At the head of a cargo block, this piece joins the two side shells to a swivelling eye. Datum: swivel axis, at the top of the thrust bearing; heights upward.

- Thrust bearing, 85 mm outside, pushes up with 178 kN; proof 356 kN.
- Two M22 bolts, 67 mm each side of the axis at height 33, pull down with 89 kN each.
- Between the shells: flat seats 38 mm apart, from height −1 up. Round the axis they are hollowed to radius 48.
- Eye's shank, 44.8 mm, turns inside. When slack, the eye's 63 mm shoulder comes to rest at height 66; a 3 mm fillet joins it to the shank.
- Each shell has a notch 33 mm wide, from height 16 up. The shank must be greased through the front one, by an M8 × 1 nipple kept below the shell's surface at radius 56.
- Salt spray. 1,000 a year.

In effect this is a short beam, held at two bolts and pushed up in the middle. It is cast in 42CrMo4, quenched and tempered, milled and galvanized.

A barrel of radius 43 and height 66 surrounds the 45 mm bore. Bending there is about 89,000 × 46 / 29,800 = 137 N/mm². The ears are 38 mm thick to fill the shells' seats, and bend at 89,000 × 24 / 25,100 = 85 N/mm² at their roots. A 10 mm cove there avoids a sharp step; it ends at 43 mm from the axis, inside the shells' hollow.

The bore's top is countersunk 3 mm, so the eye's shoulder lands flat and not on its fillet.

Lugs 28 mm wide reach into both notches. The front one has a 12 mm deep well for the nipple and a 7 mm passage to the bore.

The part in FreeCAD (millimetres):

```python
"""Crosshead. Y runs up the swivel's axis, with the datum for heights at y = 266; z points to the front."""

import math

import FreeCAD as App
import Part
from FreeCAD import Vector

DRAFT = 2
CAST_R = 3
SHELL_R = 196
HEAD_X, HEAD_Y, HEAD_R = 99, 332, 37
HEAD_BOLTS = [(-67, 299), (67, 299)]
HEAD_HOLE_D = 23
GREASE_THREAD, GREASE_D, GREASE_TAP_L = 8, 7, 8  # for a DIN 71412 fitting, M8 x 1
LUG_WELL_D = 19
LUG_WELL_L = 12
EAR_Y, EAR_Z, LUG_W, LUG_Z = 268, 19, 28, 54
BARREL_R, BARREL_Y, EAR_ROOT, EAR_COVE, SHANK_BORE = 43, 266, 43, 10, 45
SHANK_FILLET = 3
LUG_Y = HEAD_BOLTS[0][1]


def section(width, y0, y1, r0, r1, z):
    """A rectangle from y0 to y1, its corners rounded by r0 at y0 and by r1 at y1."""
    x = width / 2
    axis = Vector(0, 0, 1)
    return Part.Wire([
        Part.makeLine(Vector(r0 - x, y0, z), Vector(x - r0, y0, z)),
        Part.makeCircle(r0, Vector(x - r0, y0 + r0, z), axis, 270, 360),
        Part.makeLine(Vector(x, y0 + r0, z), Vector(x, y1 - r1, z)),
        Part.makeCircle(r1, Vector(x - r1, y1 - r1, z), axis, 0, 90),
        Part.makeLine(Vector(x - r1, y1, z), Vector(r1 - x, y1, z)),
        Part.makeCircle(r1, Vector(r1 - x, y1 - r1, z), axis, 90, 180),
        Part.makeLine(Vector(-x, y1 - r1, z), Vector(-x, y0 + r0, z)),
        Part.makeCircle(r0, Vector(r0 - x, y0 + r0, z), axis, 180, 270),
    ])


def drafted(width, y0, y1, r0, r1, z0, z1):
    """A solid on the section at z0, narrowing by the draft up to z1."""
    inset = (z1 - z0) * math.tan(math.radians(DRAFT))
    base = section(width, y0, y1, r0, r1, z0)
    top = section(width - 2 * inset, y0 + inset, y1 - inset, r0 - inset, r1 - inset, z1)
    return Part.makeLoft([base, top], True, True)


def rod(radius, start, end):
    """A cylinder on the swivel's axis."""
    return Part.makeCylinder(radius, end - start, Vector(0, start, 0), Vector(0, 1, 0))


def meets_barrel(edge):
    """Whether the edge is one where an ear or a lug meets the barrel."""
    first, last = edge.FirstParameter, edge.LastParameter
    return all(
        BARREL_Y < p.y < HEAD_Y and abs(math.hypot(p.x, p.z) - BARREL_R) < 0.01
        for p in (edge.valueAt(first), edge.valueAt((first + last) / 2), edge.valueAt(last))
    )


def crosshead_casting():
    """The crosshead as cast, with stock on its ears and on the ends of its barrel."""
    ears = drafted(2 * (HEAD_X - 1), EAR_Y, HEAD_Y - 1, CAST_R, HEAD_R - 1, 0, EAR_Z + 2)
    lug = drafted(LUG_W, LUG_Y - LUG_W / 2, HEAD_Y - 1, LUG_W / 2 - 0.5, 3, BARREL_R - 5, LUG_Z)
    lug = lug.makeFillet(1, [e for e in lug.Edges if abs(e.CenterOfMass.z - LUG_Z) < 0.01])
    front = ears.fuse(lug)
    casting = front.fuse(front.mirror(Vector(0, 0, 0), Vector(0, 0, 1)))
    casting = casting.fuse(rod(BARREL_R, BARREL_Y - 10, HEAD_Y + 10))
    return casting.makeFillet(2, [e for e in casting.Edges if meets_barrel(e)])


# ear faces, each with a cove up to the barrel, and bolt holes
cuts = []
for x in (EAR_ROOT - EAR_COVE, -(EAR_ROOT - EAR_COVE) - HEAD_X):
    for z in (EAR_Z, -EAR_Z - LUG_Z):
        cove = Part.makeBox(HEAD_X, 2 * HEAD_X, LUG_Z, Vector(x, LUG_Y - HEAD_X, z))
        along_y = [e for e in cove.Edges if abs(e.Length - 2 * HEAD_X) < 0.01]
        cuts.append(cove.makeFillet(EAR_COVE, along_y))
for x, y in HEAD_BOLTS:
    cuts.append(Part.makeCylinder(HEAD_HOLE_D / 2, 2 * LUG_Z, Vector(x, y, -LUG_Z)))
head = crosshead_casting().cut(cuts)

# ends of the barrel, the lower one for the thrust bearing, and bore for the shank
head = head.common(rod(SHELL_R, BARREL_Y, HEAD_Y))
head = head.cut(rod(SHANK_BORE / 2, BARREL_Y - 10, HEAD_Y + 10))
# the countersink clears the fillet under the eye's shoulder
head = head.cut(
    Part.makeCone(
        SHANK_BORE / 2,
        SHANK_BORE / 2 + SHANK_FILLET,
        SHANK_FILLET,
        Vector(0, HEAD_Y - SHANK_FILLET, 0),
        Vector(0, 1, 0),
    )
)

# well, thread and passage of the grease fitting
for d, depth in ((LUG_WELL_D, LUG_WELL_L), (GREASE_THREAD, LUG_WELL_L + GREASE_TAP_L), (GREASE_D, LUG_Z)):
    head = head.cut(Part.makeCylinder(d / 2, depth, Vector(0, LUG_Y, LUG_Z - depth)))

result = head.removeSplitter()
Part.show(result)
```
